- First arm of a welding robot, from shoulder to elbow; it hides a 21 mm cable bundle. 200 a year, amid spatter.
- Datum: shoulder axis, z = 0 on the shoulder flange, x toward the elbow.
- Shoulder: 165 mm flange, 76 mm pilot; eight M10 screws from above on a 104 mm circle, and on the same circle, at 112.5°, an 8 mm dowel that stands 10 mm proud and sets the arm's angle. A fixed deck lies at z = -20.
- Elbow, x = 620: bearing 120 mm across on z = 215, gear ring 85 mm on z = 179.2; from below, a drive case on z = 135 with a 66 mm pilot. All coaxial. The case runs back under the arm to x = 492, with a round end 72 mm wide.
- Tail tray, 208 mm wide inside: three M8 screws a side round x = -206, z = 95.
- Cable exits: up at x = 446, z = 226; sideways at x = 500, z = 179.
- Stop blocks at radius 112 to 146, z = -13 to 12, push with 17 kN.
- Two 20 mm stop pegs, 120 mm from the elbow axis at ±163°, take 12 kN.
- Hanging load: 380 N m at the shoulder.

A hollow arm with a hub, a raised elbow and a tail is a casting. I sand cast it in A356 on its side, parted on the vertical mid-plane, with 1.5° of draft and three cores.

The hub is 220 mm across with an open top, so the M10 screws go in from above. Its floor is 16 mm thick, and 14 mm where they clamp it.

From there a box beam with 6 mm walls climbs to the elbow. At the hub's edge it is about 120 x 118 mm, with a section modulus near 97 cm³, so 380 N m gives under 4 MPa. The size serves stiffness and cable room.

The elbow barrel is 164 mm across. Bearing, gear ring and case pilot are bored from above in one set-up, which makes them coaxial.

A lug, 24 mm wide and backed by a gusset, reaches down to z = -12. It meets the stop blocks and clears the deck by 8 mm. The tail's cheeks are 15 mm thick for the M8 threads, and the pegs' holes are 28 mm deep.

CAD program (CadQuery, mm):

```python
"""Link 1, built with z = 0 on the shoulder flange. Names that end in _Z are heights above the floor, where that flange lies at HUB_Z."""

import math
import cadquery as cq

LINK1 = 620
LEAD = 0.5  # lead-in chamfer
DRAFT = 1.5
PORT_M = 8
PORT_PITCH = 1
PORT_DEPTH = 14
PORT_WAY = 5.5
NECK_PILOT = 76
STOP_LUG_FROM, STOP_LUG_TO, STOP_LUG_W, STOP_LUG_LOW, GUSSET_LOW, GUSSET_W = 104, 146, 24, -12, 16, 92
HUB_Z, HUB_R, HUB_H, HUB_WALL, HUB_FLOOR, HUB_DECK, HUB_MOUTH, HUB_SEAT_D = 861, 110, 169, 8, 16, 17, 126, 122
LID_PCD = 136
EYE_X = 87
HUB_DOWEL_IN = 10
ZERO_FLAT = 108
ZERO_FLAT_H = 18
BEAM1 = [(60, 61, 5, 126), (575, 50, 149, 242)]  # x, half width, underside, top
BEAM_WALL, BEAM_CORNER, FLARE_X, FLARE_HALF = 6, 10, 531, 66  # the beam flares into the barrel
BARREL_R, BARREL_Z, BARREL_H = 82, 996, 109
ARCH_X, ARCH_Z, ARCH_BOSS_R, ELBOW_PEG_Z, PEG_PAD = 446, 1087, 31, 1093, 30
ELBOW_GLAND_X, ELBOW_GLAND_Y, ELBOW_GLAND_Z = 500, 53, 1040
TRAY_W = 220
TRAY_T = 6
TRAY_INSIDE = TRAY_W / 2 - TRAY_T
TAIL_PLAY = 0.3
TAIL_HALF = TRAY_INSIDE - TAIL_PLAY
TAIL_END, TAIL_FRONT, TAIL_LOW, TAIL_HIGH, TAIL_CHEEK = -232, -50, 60, 125, 15  # the stub that carries the tray
TRAY_SCREW_X, TRIO_Z, TRIO_R = -206, 956, 15
ELBOW_BEARING_Z = 1076
CUP_Z = ELBOW_BEARING_Z - 4  # the flexspline's boss
SPLINE_LEDGE = 16
CUP_ROOM = 66
CASE_R = 64
CASE_END_R = 36
CASE_SCREW_R = 55
ELBOW_PORT_ANGLE, ELBOW_PORT_Z = 78.75, (1035, 1063)  # between two of the spline's screws: in above the teeth, out below them
ELBOW_PEG_R = 120
ELBOW_PEG_ANGLE = 163
PEG_D = 20
PEG_IN = 28
ZERO_PIN_D, ZERO_PIN_X, ZERO_PIN_IN = 6, -70, 10  # with the arm straight, a setting pin drops through link 2 into the barrel
SUNK = {"hub": 2}
PITCH = {3: 0.5, 4: 0.7, 5: 0.8, 6: 1, 8: 1.25, 10: 1.5, 12: 1.75, 16: 2, 20: 1.5, 32: 1.5}  # M20 and M32: gland threads
CLEARANCE = {3: 3.4, 4: 4.5, 5: 5.5, 6: 6.6, 8: 9, 10: 11, 12: 13.5, 16: 17.5}
CROSSED_OD = 120
CROSSED_OUTER_PCD = 105
CYCLOIDAL_FACE_PCD = 104
CUP_OD = 85
CUP_W = 10
CUP_PCD = 75
CUP_L = 21.8
BELT_PITCH = 5
J2_MOTOR_TEETH, J2_INPUT_TEETH, J2_BELT = 24, 30, 64


def belt_centres(a, b, teeth):
    """The distance between two pulleys that a belt of so many teeth asks for."""
    free = (teeth - (a + b) / 2) * BELT_PITCH
    return (free + math.sqrt(free**2 - 2 * ((a - b) * BELT_PITCH / math.pi) ** 2)) / 4


SPLINE_Z = CUP_Z - CUP_L
LEDGE_Z = SPLINE_Z - CUP_W
J2_MOTOR_X = -belt_centres(J2_MOTOR_TEETH, J2_INPUT_TEETH, J2_BELT)
UP = (0, 0, 1)
DOWN = (0, 0, -1)
NORTH = (0, 1, 0)
SLOPE = math.tan(math.radians(DRAFT))


def polar(radius, angles, x=0, y=0):
    return [(x + radius * math.cos(math.radians(a)), y + radius * math.sin(math.radians(a))) for a in angles]


def circle_of(count, pcd, start=0, x=0, y=0):
    return polar(pcd / 2, [start + 360 * k / count for k in range(count)], x, y)


def at_z(spots, z):
    return [(x, y, z) for x, y in spots]


J1_FACE_HOLES = circle_of(8, CYCLOIDAL_FACE_PCD)
HUB_DOWEL = polar(CYCLOIDAL_FACE_PCD / 2, [112.5])[0]
ELBOW_PEGS = polar(ELBOW_PEG_R, (ELBOW_PEG_ANGLE, -ELBOW_PEG_ANGLE), LINK1)
LID_HOLES = circle_of(4, LID_PCD, 45)
TRAY_TRIO = circle_of(3, 2 * TRIO_R, 0, TRAY_SCREW_X, TRIO_Z)
OUTER_RING_HOLES = circle_of(8, CROSSED_OUTER_PCD)
SPLINE_HOLES = circle_of(16, CUP_PCD)
CASE_HOLES = polar(CASE_SCREW_R, (25, 72, 120, -25, -72, -120))
ELBOW_PORT_WAY = (*polar(1, [ELBOW_PORT_ANGLE])[0], 0)
ELBOW_PORTS = [(*polar(BARREL_R, [ELBOW_PORT_ANGLE], LINK1)[0], z - HUB_Z) for z in ELBOW_PORT_Z]


def holes(body, points, out, d, depth):
    """Bores that start at the points; out points out of the work."""
    into = cq.Vector(*out) * -1
    drills = [cq.Solid.makeCylinder(d / 2, depth, cq.Vector(*p), into) for p in points]
    return body.cut(cq.Workplane("XY").newObject(drills))


def core_hole(m):
    return round(m - PITCH[m], 1)


def tapped(body, points, out, m, depth, blind=True):
    """Threads at the major diameter; under a blind one the core hole runs on for three pitches."""
    body = holes(body, points, out, m, depth)
    if blind:
        body = holes(body, points, out, core_hole(m), depth + 3 * PITCH[m])
    return body


def port(body, points, out, wall):
    """A fine thread in which a taper plug binds; in a thick wall a passage runs on from it."""
    body = holes(body, points, out, PORT_M, PORT_DEPTH)
    if wall > PORT_DEPTH:
        body = holes(body, points, out, PORT_M - PORT_PITCH, PORT_DEPTH + 3 * PORT_PITCH)
        body = holes(body, points, out, PORT_WAY, wall)
    return body


def seat(body, point, out, d, depth):
    """A bore that locates something, with its lead-in."""
    lead_in = cq.Solid.makeCone(d / 2 + LEAD, d / 2 - LEAD, 2 * LEAD, cq.Vector(*point), cq.Vector(*out) * -1)
    return holes(body, [point], out, d, depth).cut(cq.Workplane(obj=lead_in))


def pear(plane, r1, r2, x):
    """Two circles, at 0 and at x, and their tangents."""
    s = (r1 - r2) / x
    c = math.sqrt(1 - s * s)
    return (
        plane.moveTo(r1 * s, r1 * c)
        .threePointArc((-math.copysign(r1, x), 0), (r1 * s, -r1 * c))
        .lineTo(x + r2 * s, -r2 * c)
        .threePointArc((x + math.copysign(r2, x), 0), (x + r2 * s, r2 * c))
        .close()
    )


def cast_section(x, half, low, high, corner):
    """A link's outline across x: top and underside fall away from the parting plane y = 0 by the draft."""
    fall = half * SLOPE
    outline = [(0, low), (half, low + fall), (half, high - fall), (0, high), (-half, high - fall), (-half, low + fall)]
    wire = cq.Wire.makePolygon([cq.Vector(x, y, z) for y, z in outline], close=True)
    if corner:
        wire = wire.fillet2D(corner, [v for v in wire.Vertices() if abs(v.Y) > 1])
    return wire


def cast_beam(rows, corner):
    """Rows of x, half width, underside and top."""
    return cq.Workplane(obj=cq.Solid.makeLoft([cast_section(*row, corner) for row in rows], True))


def cast_drum(x, radius, low, high):
    """An upright boss."""
    return cq.Workplane("XY", origin=(x, 0, low)).circle(radius).extrude(high - low)


def side_drafted(points, half):
    """A side outline (x, z) drawn out to both sides of the parting plane."""
    return cq.Workplane("XZ").polyline(points).close().extrude(half, taper=DRAFT * 0.7).mirror("XZ", union=True)


BARREL_LOW, BARREL_TOP = BARREL_Z - HUB_Z, BARREL_Z + BARREL_H - HUB_Z


def row_at(rows, x, wall=0):
    (x0, *a), (x1, *b) = rows
    half, low, high = (u + (v - u) * (x - x0) / (x1 - x0) for u, v in zip(a, b))
    return (x, half - wall, low + wall, high - wall)


def link1_outside():
    """Hub with the stop's lug, climbing beam, elbow barrel and tail stub, parted on y = 0."""
    root, end = (row_at(BEAM1, x)[2] + BEAM_WALL - 1 for x in (STOP_LUG_FROM, STOP_LUG_TO))
    (x, y), top = ELBOW_PEGS[0], ELBOW_PEG_Z - HUB_Z
    peg_pad = cq.Workplane("XY", origin=(x, 0, top)).rect(PEG_PAD, 2 * y + PEG_PAD).extrude(-20)
    gland_boss = cq.Solid.makeCone(19, 17, ELBOW_GLAND_Y - 40, cq.Vector(ELBOW_GLAND_X, 40, ELBOW_GLAND_Z - HUB_Z), cq.Vector(*NORTH))
    return (
        cast_drum(0, HUB_R, 0, HUB_H)
        .union(cast_drum(LINK1, BARREL_R, BARREL_LOW, BARREL_TOP))
        .union(cast_beam([BEAM1[0], row_at(BEAM1, FLARE_X), (BEAM1[1][0], FLARE_HALF, *BEAM1[1][2:])], BEAM_CORNER))
        .union(side_drafted([(STOP_LUG_FROM, STOP_LUG_LOW), (STOP_LUG_TO, STOP_LUG_LOW), (STOP_LUG_TO, end), (STOP_LUG_FROM, root)],
                            STOP_LUG_W / 2))
        .union(cast_beam([(STOP_LUG_FROM - 8, GUSSET_W / 2, GUSSET_LOW, root), (STOP_LUG_TO - 2, STOP_LUG_W / 2 - 1, GUSSET_LOW, end - 2)], 0))
        .union(cast_beam([(x, TAIL_HALF, TAIL_LOW, TAIL_HIGH) for x in (TAIL_END, TAIL_FRONT)], 0))
        .union(cast_drum(ARCH_X, ARCH_BOSS_R, row_at(BEAM1, ARCH_X)[3] - 12, ARCH_Z - HUB_Z))
        .union(peg_pad)
        .union(cq.Workplane(obj=gland_boss))
    )


def link1_room():
    """The hollow of hub and beam, in which the harness runs."""
    start, knee, end = (row_at(BEAM1, x, BEAM_WALL) for x in (75, 462, 525))
    return (
        cast_drum(0, HUB_R - HUB_WALL, HUB_FLOOR, HUB_H - HUB_DECK)
        .edges("%CIRCLE")
        .fillet(8)
        .union(cast_beam([start, knee, (486, end[1], BARREL_LOW + 7, knee[3] - 14), (end[0], end[1], BARREL_LOW + 12, knee[3] - 14)], 6))
        .union(cast_drum(0, HUB_MOUTH / 2, HUB_H - HUB_DECK - 1, HUB_H))
    )


def tail_room():
    return cast_beam(
        [(x, TAIL_HALF - TAIL_CHEEK, TAIL_LOW + BEAM_WALL, TAIL_HIGH - BEAM_WALL) for x in (TAIL_END, -75)], 6
    ).cut(cast_drum(0, HUB_R, 0, HUB_H))


def barrel(spots, z):
    return [(LINK1 + x, y, z - HUB_Z) for x, y in spots]


link = link1_outside().cut(link1_room()).cut(tail_room())
link = seat(link, (0, 0, 0), DOWN, NECK_PILOT, HUB_FLOOR + 1)
link = holes(link, [(0, 0, HUB_FLOOR)], UP, HUB_SEAT_D, SUNK["hub"])
link = holes(link, at_z(J1_FACE_HOLES, HUB_FLOOR), UP, CLEARANCE[10], HUB_FLOOR)
link = holes(link, [(*HUB_DOWEL, 0)], DOWN, 8, HUB_DOWEL_IN + 1)
# the zero plate's flat
link = link.cut(cq.Workplane("XY", origin=(0, -HUB_R, 0)).rect(HUB_R, 2 * (HUB_R - ZERO_FLAT)).extrude(ZERO_FLAT_H))
link = tapped(link, at_z(LID_HOLES, HUB_H), UP, 4, 9)
link = tapped(link, [(EYE_X, 0, HUB_H)], UP, 10, HUB_DECK + 2, blind=False)
link = tapped(link, [(ARCH_X, 0, ARCH_Z - HUB_Z)], UP, 32, 35, blind=False)
for spot in at_z(ELBOW_PEGS, ELBOW_PEG_Z - HUB_Z):
    link = seat(link, spot, UP, PEG_D, PEG_IN)
link = tapped(link, [(ELBOW_GLAND_X, ELBOW_GLAND_Y, ELBOW_GLAND_Z - HUB_Z)], NORTH, 20, 14, blind=False)
for side in (-1, 1):
    link = tapped(link, [(x, side * TAIL_HALF, z - HUB_Z) for x, z in TRAY_TRIO], (0, side, 0), 8, TAIL_CHEEK + 3, blind=False)
# the barrel: the seats of seal, crossed roller bearing, circular spline and the belt case's pilot are bored from above in one set-up
link = seat(link, (LINK1, 0, BARREL_TOP), UP, CROSSED_OD, BARREL_Z + BARREL_H - ELBOW_BEARING_Z)
link = holes(link, barrel([(0, 0)], ELBOW_BEARING_Z), UP, 92, 1)
link = seat(link, (LINK1, 0, ELBOW_BEARING_Z - 1 - HUB_Z), UP, CUP_OD, ELBOW_BEARING_Z - 1 - LEDGE_Z)
link = seat(link, (LINK1, 0, LEDGE_Z - HUB_Z), UP, CUP_ROOM, SPLINE_LEDGE)
link = seat(link, (LINK1, 0, LEDGE_Z - SPLINE_LEDGE - HUB_Z), DOWN, CUP_ROOM, 1)
link = tapped(link, barrel(OUTER_RING_HOLES, ELBOW_BEARING_Z), UP, 5, 12)
link = link.cut(pear(cq.Workplane("XY", origin=(LINK1, 0, BARREL_LOW)), CASE_R - 2, CASE_END_R + 1, J2_MOTOR_X).extrude(-20))
link = holes(link, [(LINK1, 0, BARREL_LOW)], DOWN, CUP_OD, LEDGE_Z - SPLINE_LEDGE - BARREL_Z)
link = tapped(link, barrel(SPLINE_HOLES, LEDGE_Z), UP, 4, SPLINE_LEDGE, blind=False)
link = tapped(link, barrel(CASE_HOLES, BARREL_Z), DOWN, 6, 16)
link = port(link, ELBOW_PORTS, ELBOW_PORT_WAY, BARREL_R - CUP_ROOM / 2 + 1)
link = seat(link, (LINK1 + ZERO_PIN_X, 0, BARREL_TOP), UP, ZERO_PIN_D, ZERO_PIN_IN)

result = link
```
